A swinging vane divides the chamber of a pneumatic drive in two, and this seal keeps the air on its own side. All positions are from the shaft's axis and the chamber's middle.

- Hard vane core of PA6-GF30: blade 6 mm thick, ending 2.3 mm short of the walls; a tongue 1.4 mm thick goes on to 1.3 mm short. A notch 4 mm long at the blade's middle bares the tongue from radius 10.6.
- Hub: 18 mm diameter to ±18.6, then 15.4 mm to ±19.3. Its cylindrical track must stay bare.
- Fixed divider, opposite the vane at mid-swing: its soft bead slides on the hub's track, and the bead's bevelled corners must meet this seal at both ends of the hub, so that no air slips past there. Its hard shell stands at radius 9.6 to ±18 and widens to 10.4 at ±19.3; the seal must clear it.
- Chamber: bore 32 mm, end walls at ±20, corner radius 3. The housing's halves meet 2.8 mm from the middle, in a groove round the bore 1 mm wide and 0.09 mm deep, which the seal must follow.
- Each end wall holds a 16 mm bearing, which the air must not reach.
- Pressure: 2.5 to 8 bar, from either side in turn.
- Motion: ±90 degrees, averaging 1,080 degrees a second, greased, 0 to 60 °C.
- Friction must stay low enough to start at 2.5 bar.
- 20,000 a year.

Low friction at 2.5 bar and tightness at 8 bar call for lips that the air itself presses on. I mould TPU of 80 Shore A over the core, with a stem 2.8 mm wide that wraps the tongue. From it one lip leans toward each chamber and runs round the tip and both ends. The lips are about 0.45 mm thick at the edge and reach 0.25 mm past the wall, so they touch before any pressure comes. At the floor of the groove where the halves meet, 0.16 mm of that reach is left; a leak test at 2.5 bar must still show that the lips fill so narrow a groove.

At each end of the hub a flared ring lip of 19.8 mm diameter runs on the end wall, outside the 16 mm bearing. It joins the blade's lips, so the line has no gap at the hub. Its outside starts flush with the hub's track and slopes like the bevel of the divider's bead, which therefore closes on both without a step. The end wall spreads the ring lip from radius 9.9 to about 10.1, still clear of the divider's shell at 10.4. The outer corners are rounded to follow the chamber and lead the seal into the bore.

The gate lies in the blade's notch, where nothing seals, and is trimmed to a small dimple.

The model, in build123d:

```python
"""Vane seal. Thin lips that lean toward the air, which presses them on the wall. Their rounded corners lead them into the bore."""

from functools import cache
from math import radians, sqrt, tan
from build123d import *

DRAFT = 1
BLEND = 0.8
DRILL_POINT = 118
BORE_D, HUB_D, CHAMBER_L, CORNER_R = 32, 18, 40, 3
BORE_R = BORE_D / 2
HUB_R = HUB_D / 2
WALL_Z = CHAMBER_L / 2
SPLINE_D, SPLINE_Z = 13, 19.3
CORE_HUB_Z, CORE_END_D = 18.6, 15.4
HUB_FLAT = 1.2  # the hub's flanks run straight so far past its axis, which puts the mould's parting beyond the divider's track
BLADE_T, BLADE_GAP, TONGUE_T, TONGUE_GAP = 6, 2.3, 1.4, 1.3
DIMPLES, DIMPLE_W, DIMPLE_L, DIMPLE_R, DIMPLE_PITCH, BLADE_WEB = 5, 2.4, 5, 11.3, 6.6, 3
GATE_PAD_L, GATE_PAD_R = 4, 10.6  # a notch in the blade's middle takes the seal's gate
LIP_PRELOAD, LIP_TIP = 0.25, 0.45  # how far the wall bends a lip, and its thickness at the edge
LIP_X, STEM_X = 2.5, 1.4
LIP_BACK = ((0.9, -0.6), (LIP_X, LIP_PRELOAD))
LIP_UNDERSIDE = ((STEM_X, -1.15), (LIP_X, LIP_PRELOAD - LIP_TIP))
RING_LIP_R, RING_ROOT_R = 9.9, 8.5
SEAL_GATE_D = 1.1  # the gate is trimmed to a dimple, off the sealing faces
DOWN = (Align.CENTER, Align.CENTER, Align.MAX)


def point_length(d, angle=DRILL_POINT):
    """Height of a drill's or countersink's cone."""
    return d / 2 / tan(radians(angle / 2))


VANE_GATE = Plane((STEM_X, (BLADE_GAP - BORE_R - GATE_PAD_R) / 2, 0), z_dir=(1, 0, 0))


def half_section(points, plane=Plane.XZ):
    """A closed outline of (radius, height) points, to be revolved."""
    with BuildSketch(plane) as section:
        with BuildLine():
            Polyline(*points, close=True)
        make_face()
    return section.sketch


def blade_outline(x, inner, outer, half_length, corner):
    """A section along the chamber at x, from y = inner to outer, with its outer corners rounded."""
    with BuildSketch(Plane.YZ.offset(x), mode=Mode.PRIVATE) as outline:
        with Locations(((inner + outer) / 2, 0)):
            Rectangle(abs(outer - inner), 2 * half_length)
        fillet(outline.vertices().group_by(Axis.X)[-1 if outer > inner else 0], corner)
    return outline.sketch


def lip_outline(x, reach):
    """The vane's seal at x: it grows out of the hub, and reaches so far past bore and end walls."""
    return blade_outline(x, -SPLINE_D / 2, -sqrt((BORE_R + reach) ** 2 - x**2), WALL_Z + reach, CORNER_R + reach)


@cache
def vane_body():
    """Hub, blade and the tongue that carries the lips. The bare hub is the hard track of the divider's bead."""
    with BuildPart(mode=Mode.PRIVATE) as body:
        Cylinder(HUB_R, 2 * CORE_HUB_Z, rotation=(0, 0, -90))
        Box(HUB_D, HUB_FLAT, 2 * CORE_HUB_Z, align=(Align.CENTER, Align.MAX, Align.CENTER))
        Cylinder(CORE_END_D / 2, 2 * SPLINE_Z, rotation=(0, 0, -90))
        for thickness, gap in ((BLADE_T, BLADE_GAP), (TONGUE_T, TONGUE_GAP)):
            extrude(blade_outline(0, -SPLINE_D / 2, gap - BORE_R, WALL_Z - gap, CORNER_R - gap), thickness / 2, both=True, taper=DRAFT)
        # Dimples in both flanks keep the blade's wall even; the notch for the seal's gate stands for the middle one.
        for side in (1, -1):
            flank = Plane((side * BLADE_T / 2, 0, 0), x_dir=(0, -1, 0), z_dir=(side, 0, 0))
            with BuildSketch(flank):
                with Locations(*[(DIMPLE_R, k * DIMPLE_PITCH) for k in range(-(DIMPLES // 2), DIMPLES // 2 + 1) if k]):
                    RectangleRounded(DIMPLE_W, DIMPLE_L, BLEND)
            extrude(amount=(BLADE_WEB - BLADE_T) / 2, taper=3 * DRAFT, mode=Mode.SUBTRACT)
            with BuildSketch(flank):
                with Locations((GATE_PAD_R, 0)):
                    RectangleRounded(BORE_R - GATE_PAD_R, GATE_PAD_L, BLEND, align=(Align.MIN, Align.CENTER))
            extrude(amount=(TONGUE_T - BLADE_T) / 2, taper=3 * DRAFT, mode=Mode.SUBTRACT)
    return body.part


def hub_end(points):
    """A solid about the axis with the same outline of (radius, height) points at both ends."""
    with BuildPart(mode=Mode.PRIVATE) as solid:
        revolve(half_section([*points, *[(r, -z) for r, z in reversed(points)]], Plane.YZ), Axis.Z)
    return solid.part


def lip_backs():
    """The vane's lips as far as their faces toward the wall, with the valley between them."""
    with BuildPart(mode=Mode.PRIVATE) as backs:
        loft([lip_outline(x, reach) for x, reach in [*[(-x, reach) for x, reach in reversed(LIP_BACK)], *LIP_BACK]], ruled=True)
    return backs.part


edge_z = WALL_Z + LIP_PRELOAD
with BuildPart() as seal:
    # A lip toward each chamber, on a stem that wraps the tongue
    add(lip_backs())
    for side in (1, -1):
        loft([lip_outline(side * x, reach) for x, reach in LIP_UNDERSIDE], ruled=True, mode=Mode.SUBTRACT)
    # A flared ring lip at each end of the hub shuts the way to the bearing.
    add(hub_end([(0, edge_z), (RING_LIP_R, edge_z), (RING_LIP_R, edge_z - LIP_TIP), (HUB_R, CORE_HUB_Z)]))
    for end in (Plane.YZ, Plane.YZ.rotated((0, 180, 0))):
        revolve(half_section([(0, SPLINE_Z), (RING_ROOT_R, SPLINE_Z), (RING_LIP_R, edge_z), (RING_LIP_R, edge_z + 1), (0, edge_z + 1)], end),
                Axis.Z, mode=Mode.SUBTRACT)
    add(vane_body(), mode=Mode.SUBTRACT)
    with Locations(VANE_GATE):
        Cone(0, SEAL_GATE_D / 2, point_length(SEAL_GATE_D), align=DOWN, mode=Mode.SUBTRACT)

result = seal.part
```
